This plate closes the top of a log grapple's frame and forms the floor of the socket from which the grapple hangs.

Datum: the centre of its upper face.

- Socket: a steel sleeve, 85 mm outside and 50 mm inside, stands on the upper face. A 49.5 mm shaft with a 2 mm chamfer lands on the floor inside it.
- Frame sides: one on each side, 44.1 mm from the centre at the upper face, spreading downward at 35 degrees from plumb. The plate joins both.
- A hose bolt on the cylinder below rises to 13 mm under the upper face, more than 30 mm from the centre toward one end. Keep at least 4 mm clear of it.
- Load: 30.6 kN pulls the socket upward.
- Wet, gritty surroundings.
- Quantity: 600 a year.

Taken alone, the plate bends between the frame sides under the socket's pull. Each half takes 15.3 kN at a lever of 48 - 27 = 21 mm. Across the middle, 12 mm thick with thinner ends and a 30 mm hole, the section modulus is about 970 mm³, so the stress is about 330 MPa. The welded socket will stiffen it, but I do not rely on that: wear steel replaces S355.

A full 12 mm would leave only 1 mm over the hose bolt. From 30 mm outward the underside is therefore stepped by 4 mm, which leaves 5 mm. Both ends are stepped, so the plate cannot be welded in the wrong way round.

The outline is laser-cut, 100 mm long, tapering from the weld edges to 30 mm wide ends. The steps are milled, and so are the two long edges, bevelled at 35 degrees to lie flat on the sides. The 30 mm hole leaves a ring on which the shaft lands.

The model, in build123d:

```python
"""Top plate. Its edges are bevelled to lie flat against the leaning sides.

z = 0 is the underside; the brief's datum, on the upper face, is at z = 12.
"""

import math
from build123d import *

FRAME_Y = 140
FRAME_T = 8
KNEE_Z = 55
LEAN = 35
TOP_Z, TOP_T, TOP_L, TOP_EDGE, TOP_END, TOP_HOLE = 166, 12, 100, 56, 30, 30
TOP_STEP_X, TOP_STEP = 30, 4  # the hose bolt passes under the step at one end; both ends are alike


def outline(corners):
    """A face through corners that are rounded, each by its own radius."""
    points, arcs = [Vector(c[:2]) for c in corners], []
    for k, (b, corner) in enumerate(zip(points, corners)):
        back, on = (points[k - 1] - b).normalized(), (points[(k + 1) % len(points)] - b).normalized()
        half, r = math.radians(back.get_angle(on)) / 2, corner[2]
        arcs.append((b + back * (r / math.tan(half)), b + (back + on).normalized() * (r / math.sin(half) - r), b + on * (r / math.tan(half))))
    with BuildSketch() as sketch:
        with BuildLine():
            for before, arc, corner in zip(arcs[-1:] + arcs, arcs, corners):
                Line(before[2], arc[0])
                if corner[2]:
                    ThreePointArc(*arc)
        make_face()
    return facing_up(sketch.sketch)


def facing_up(sketch):
    face = sketch.face()
    return face if face.normal_at().Z > 0 else -face


TOP_HALF = FRAME_Y - FRAME_T / math.cos(math.radians(LEAN)) - (TOP_Z - KNEE_Z) * math.tan(math.radians(LEAN))


def top_face():
    corner = [(TOP_L / 2, TOP_END / 2, 4), (TOP_EDGE / 2, TOP_HALF, 4)]
    half = corner + [(-x, y, r) for x, y, r in corner[::-1]]
    return outline(half + [(-x, -y, r) for x, y, r in half])


with BuildPart() as piece:
    extrude(top_face(), TOP_T, dir=(0, 0, 1))
    with BuildSketch(Plane.YZ):
        Trapezoid(2 * TOP_HALF, TOP_T, 90 - LEAN, align=(Align.CENTER, Align.MIN))
    extrude(amount=TOP_L, both=True, mode=Mode.INTERSECT)
    Hole(TOP_HOLE / 2)
    with Locations(*((s * (TOP_STEP_X + TOP_L / 2), 0, 0) for s in (1, -1))):
        Box(TOP_L, 2 * TOP_HALF, 2 * TOP_STEP, mode=Mode.SUBTRACT)

result = piece.part
```
